One side of a robot wrist pivots on this part, while a drive shaft runs through its middle.

- Datum: the outer face of the aluminium fork cheek. The cheek is 10 mm thick, can be tapped, and has a 26 mm bore.
- Wrist bearing: 20 × 32 × 7 mm, from 12 to 19 mm inward. A reducer on the far side locates the wrist, so this bearing must be free to slide.
- Drive shaft: 8 mm, with a 10 mm collar outside its bearing, at about 2,500 rpm. Its bearing, 8 × 16 × 5 mm, sits in this part and must be fitted from outside.
- A belt pulley of about 50 mm diameter starts 9 mm outside the datum.
- Load: about 250 N radially, several times that in an emergency stop. The wrist swings ±130°.
- 60 a year.

Three concentric fits decide the part: cheek, wrist bearing and shaft bearing. Turning makes them on one axis, in 42CrMo4, with the journal ground.

- The journal is 19.99 mm, so the bearing's inner ring slides. It starts 11 mm inward, 1 mm short of the ring, and the wrist is never clamped between two locating bearings.
- A 25.96 mm spigot centres the part in the cheek.
- The shaft bearing is pressed into a 15.99 mm seat, 5 mm deep and open to the outside.
- The 13 mm bore leaves 2.5 mm round the shaft and a 3.5 mm wall under the journal. At 1,000 N that wall bends at only about 7 MPa.
- A 48 mm flange, 4 mm thick, takes four M3 screws on 38 mm. Their heads end 7 mm out, 2 mm short of the pulley.

The model, in build123d:

```python
"""Trunnion."""

from collections import namedtuple
from functools import cache
from build123d import *

HOME = Location()
FLIP = Rot(180, 0, 0)
ALONG_Y = Rot(-90, 0, 0)
UPRIGHT = Rot(90, 0, 0)


def ring(pitch_circle, count, start=0, at=HOME):
    return spread(pitch_circle, [start + 360 * k / count for k in range(count)], at)


def spread(pitch_circle, angles, at=HOME):
    return [at * Rot(0, 0, a) * Pos(pitch_circle / 2, 0, 0) for a in angles]


class Screws:
    """One pattern of screws on each of the frames. A place is under the head, z pointing out; grip is what the screw passes before its thread."""

    def __init__(self, size, length, grip, pattern, *frames):
        self.size, self.length, self.grip, self.pattern, self.frames = size, length, grip, pattern, frames or (HOME,)
        self.places = [frame * p for frame in self.frames for p in pattern]

    def seen_from(self, frame):
        return self.pattern if frame is None else [frame.inverse() * self.frames[0] * p for p in self.pattern]


Metric = namedtuple("Metric", "pitch hole sink head key")
METRIC = {3: Metric(0.5, 3.4, 6.5, 5.5, 2.5), 4: Metric(0.7, 4.5, 8, 7, 3), 5: Metric(0.8, 5.5, 10, 8.5, 4), 6: Metric(1, 6.6, 11, 10, 5),
          8: Metric(1.25, 9, 15, 13, 6), 10: Metric(1.5, 11, 18, 16, 8), 12: Metric(1.75, 13.5, 20, 18, 10), 14: Metric(2, 15.5, 24, 21, 12),
          16: Metric(2, 17.5, 26, 24, 14), 20: Metric(2.5, 22, 40, 30, 17), 30: Metric(1.5, 33, 50, 45, 22)}
PLAY = 0.04
RING_FIT = 0.01
LEAD_IN = 0.5
SLIDE_X = 2450
J1 = -29
J2 = 67
J3 = -57
J4 = -6
SHOULDER_DROP = 480
SHOULDER_OUT = 160
UPPER_LENGTH = 760
ELBOW_OFFSET = 200
FORE_LENGTH = 1075
SEAT_T = 5
Guide = namedtuple("Guide", "width height block_w block_l block_h gap pitch")
GUIDE_35 = Guide(34, 29, 70, 112, 55, 7.5, 80)
PLATE_T = 40
BOOM_Z = 3155
GUIDE_PAD_T = 15
PAD_Z = BOOM_Z - GUIDE_PAD_T
GUIDE_Z = PAD_Z - SEAT_T
SLIDE_Z = GUIDE_Z - GUIDE_35.block_h - PLATE_T
SLIDE = Pos(SLIDE_X, 0, SLIDE_Z)
TURRET = SLIDE * Rot(0, 0, J1)
SHOULDER_AT = Pos(SHOULDER_OUT, 0, -SHOULDER_DROP) * ALONG_Y
SHOULDER = TURRET * SHOULDER_AT
UPPER = SHOULDER * Rot(0, 0, 90 + J2)
UPPER_END = Pos(UPPER_LENGTH, 0, 0)
ELBOW_AT = Pos(0, -ELBOW_OFFSET, 0)
ELBOW = UPPER * UPPER_END * Rot(0, 0, J3 - 90) * ELBOW_AT.inverse()
FORE = ELBOW * Rot(J4, 0, 0)
WRIST_AT = Pos(FORE_LENGTH, 0, 0)
NEAR_WALL = -93
Belt = namedtuple("Belt", "centres angle small large")
J6_BELT = Belt(288, 11, 24, 48)
J6_SIDE_AT = WRIST_AT * Pos(0, 0, NEAR_WALL) * Rot(0, 0, 180 - J6_BELT.angle) * FLIP
J6_SIDE = FORE * J6_SIDE_AT
LUG_OUT = -81
TRUNNION_D = 26
BEARING_6804 = (20, 32, 7)
BEARING_688 = (8, 16, 5)
TRUNNION_SCREWS = Screws(3, 10, 4, ring(38, 4, 45, Pos(0, 0, 4)), J6_SIDE)
CUT = Mode.SUBTRACT


def each(at):
    return at if isinstance(at, (list, tuple)) else [at]


def outline(points):
    """A face through (x, y) corners; (x, y, r) is rounded."""
    face = Face(Wire.make_polygon([p[:2] for p in points]))
    for x, y, r in (p for p in points if len(p) > 2 and p[2]):
        face = face.fillet_2d(r, [face.vertices().sort_by_distance((x, y, 0))[0]])
    return face


def cylinder(d, z0, z1):
    return Solid.make_cylinder(d / 2, abs(z1 - z0), Plane((0, 0, min(z0, z1))))


def spun(profile):
    """A solid about z from (radius, z) corners."""
    return Solid.revolve(UPRIGHT * outline(profile), 360, Axis.Z)


def put_on(solid, at=HOME, mode=Mode.ADD):
    add([place * solid for place in each(at)], mode=mode, clean=False)


def bore(d, z0, z1, at=HOME):
    put_on(cylinder(d, z0, z1), at, CUT)


def turned(profile, at=HOME, mode=Mode.ADD):
    put_on(spun(profile), at, mode)


def clearance(screws, frame=None, sink=0):
    """The holes that these screws pass, counterbored by sink."""
    bore(METRIC[screws.size].hole, -screws.grip, 0, screws.seen_from(frame))
    if sink:
        bore(METRIC[screws.size].sink, 0, sink, screws.seen_from(frame))


JOURNAL_ROOT = NEAR_WALL - LUG_OUT + 1
TRUNNION_END, JOURNAL_R, SHAFT_SEAT_R = NEAR_WALL - LUG_OUT - BEARING_6804[2], (BEARING_6804[0] - RING_FIT) / 2, (BEARING_688[1] - RING_FIT) / 2
TRUNNION_PROFILE = [(6.5, TRUNNION_END), (9.5, TRUNNION_END), (JOURNAL_R, TRUNNION_END + LEAD_IN), (JOURNAL_R, JOURNAL_ROOT), (11.8, JOURNAL_ROOT),
                    ((TRUNNION_D - PLAY) / 2, JOURNAL_ROOT + 1.2), ((TRUNNION_D - PLAY) / 2, 0), (24, 0), (24, 4), (SHAFT_SEAT_R + LEAD_IN, 4), (SHAFT_SEAT_R, 3.5),
                    (SHAFT_SEAT_R, 4 - BEARING_688[2]), (6.5, 4 - BEARING_688[2])]


@cache
def make_trunnion():
    with BuildPart() as trunnion:
        turned(TRUNNION_PROFILE)
        clearance(TRUNNION_SCREWS)
    return trunnion.part


result = make_trunnion()
```
